Between a flat blower and the fins it feeds, one part must close the fin channels, let the air through and carry the blower, which weighs under 150 g. Heights count from the blower's flat face, positions from the wheel's axis. The fins form a cross, 63.2 x 92 mm and 84.6 x 63 mm. Threaded M2.5 bars stand beside them, with outer faces at x = ±46.1 and holes at y = ±22, 5.2 mm up. The blower has M2.5 threads, their mouths countersunk to 3.2 mm, at (32.3, −26), (40, 28), (−39, −28) and (−42.5, 28), for 90° countersunk screws with 4 mm heads. Its 62 mm wheel must stay covered, and air should reach all fins from the +Y half. Springs 8 mm wide stand on a 78 mm square. No head may touch the fins, and the width limit is 105 mm. Yearly quantity: 20,000.

I make this a steel stamping, 0.6 mm thick and nickel plated. That is thin enough to save height and still holds a countersink 0.45 mm deep, so the blower's screws lie flush under the fins. Their heads are 0.75 mm high, and the last 0.2 mm goes into the countersunk mouths of the blower's threads.

In plan it is a cross with arms 64.5 mm wide, which passes the springs with 2.7 mm to spare. Two arms bend up into flanges 9.7 mm high, 95 mm over the outside.

The window starts at the wheel's 31 mm radius and widens to x = ±41.8, so that the outermost channels get air too.

Each flange has two seats embossed 0.7 mm inward. Only these meet the bars, with 0.1 mm of play, and their sloped sides lead the flanges on. The hollows outside take flat screw heads, so nothing stands out beyond 95 mm.

The part in FreeCAD (millimetres):

```python
"""Cover. Only the screws' seats meet the rails, and their slopes lead the flanges on."""

import FreeCAD as App
import Part
from FreeCAD import Vector

FIN_H = 7.6
RAIL_H = 6
SIDE_SCREW_PITCH = 44
COVER_X, COVER_Y, COVER_T, COVER_ARM, COVER_R, FLANGE_H = 95, 93, 0.6, 64.5, 1.5, 9.7
WINDOW, WINDOW_R = [(41.8, 13.5), (41.8, 22.5), (30, 29.5), (23, 42.5)], 1.5  # half of the opening from the blower into all fin channels
SCREW_CLEAR = 3.1
WAFER_H = 0.7
WAFER_SEAT_D = 5
SINK_D = 4.1
SINK_HOLE = 3.2
HOUSING_H = 12.5
MOUNTS = [(32.3, -26), (40, 28), (-39, -28), (-42.5, 28)]
LID_T = 1.2
IMPELLER_D = 62
Z_RIM = LID_T
Z_COVER = Z_RIM + HOUSING_H
Z_FINS = Z_COVER + COVER_T + FIN_H
Z_SIDE_SCREW = Z_FINS - RAIL_H / 2

X, Y, Z = Vector(1, 0, 0), Vector(0, 1, 0), Vector(0, 0, 1)


def edges_along(shape, axis):
    return [
        e
        for e in shape.Edges
        if isinstance(e.Curve, Part.Line) and abs(e.Curve.Direction.dot(axis)) > 0.9999
    ]


def block(x, y):
    return Part.makeBox(x, y, FLANGE_H, Vector(-x / 2, -y / 2, 0))


def trough(width, radius):
    """A block with its two long lower edges rounded."""
    body = block(width, COVER_Y)
    return body.makeFillet(radius, [e for e in edges_along(body, Y) if e.CenterOfMass.z < 0.01])


def emboss(top_d, height, thickness):
    """Raises a flat-topped cone from a sheet whose upper face is at z = 0: what it adds, and the hollow under it."""
    cone = Part.makeCone(top_d / 2 + height, top_d / 2, height)
    return cone, cone.translated(Vector(0, 0, -thickness))


def cover_outline(width):
    cross = block(width, COVER_ARM).fuse(block(COVER_ARM, COVER_Y)).removeSplitter()
    return cross.makeFillet(COVER_R, edges_along(cross, Z))


def window():
    points = WINDOW + [(-x, y) for x, y in WINDOW[::-1]]
    outline = Part.makePolygon([Vector(x, y, 0) for x, y in points + points[:1]])
    opening = Part.Face(outline).extrude(Vector(0, 0, COVER_T))
    opening = opening.cut(Part.makeCylinder(IMPELLER_D / 2, COVER_T))
    return opening.makeFillet(WINDOW_R, edges_along(opening, Z))


def side_screws(x, z):
    """Four places on the flanges, facing inward."""
    return [
        App.Placement(Vector(i * x, j * SIDE_SCREW_PITCH / 2, z), App.Rotation(Y, -90 * i))
        for i in (-1, 1)
        for j in (-1, 1)
    ]


def placed(shape, place):
    moved = shape.copy()
    moved.Placement = place.multiply(shape.Placement)
    return moved


seat, hollow = emboss(WAFER_SEAT_D, WAFER_H, COVER_T)
clearance = Part.makeCylinder(SCREW_CLEAR / 2, WAFER_H)

inside = trough(COVER_X - 2 * COVER_T, COVER_T).translated(Vector(0, 0, COVER_T))
cover = trough(COVER_X, 2 * COVER_T).cut(inside)
cover = cover.common(cover_outline(COVER_X + 2 * FLANGE_H)).removeSplitter()
cover = cover.makeFillet(
    COVER_R, [e for e in edges_along(cover, X) if e.CenterOfMass.z > FLANGE_H - 0.01]
)
cover = cover.cut(window())
for x, y in MOUNTS:
    cover = cover.cut(Part.makeCylinder(SINK_HOLE / 2, COVER_T, Vector(x, y, 0)))
    cover = cover.cut(Part.makeCone(SINK_D / 2, 0, SINK_D / 2, Vector(x, y, COVER_T), -Z))
for place in side_screws(COVER_X / 2 - COVER_T, Z_SIDE_SCREW - Z_COVER):
    cover = (
        cover.fuse(placed(seat, place))
        .cut(placed(hollow, place))
        .cut(placed(clearance, place))
    )

result = cover.removeSplitter()
Part.show(result)
```
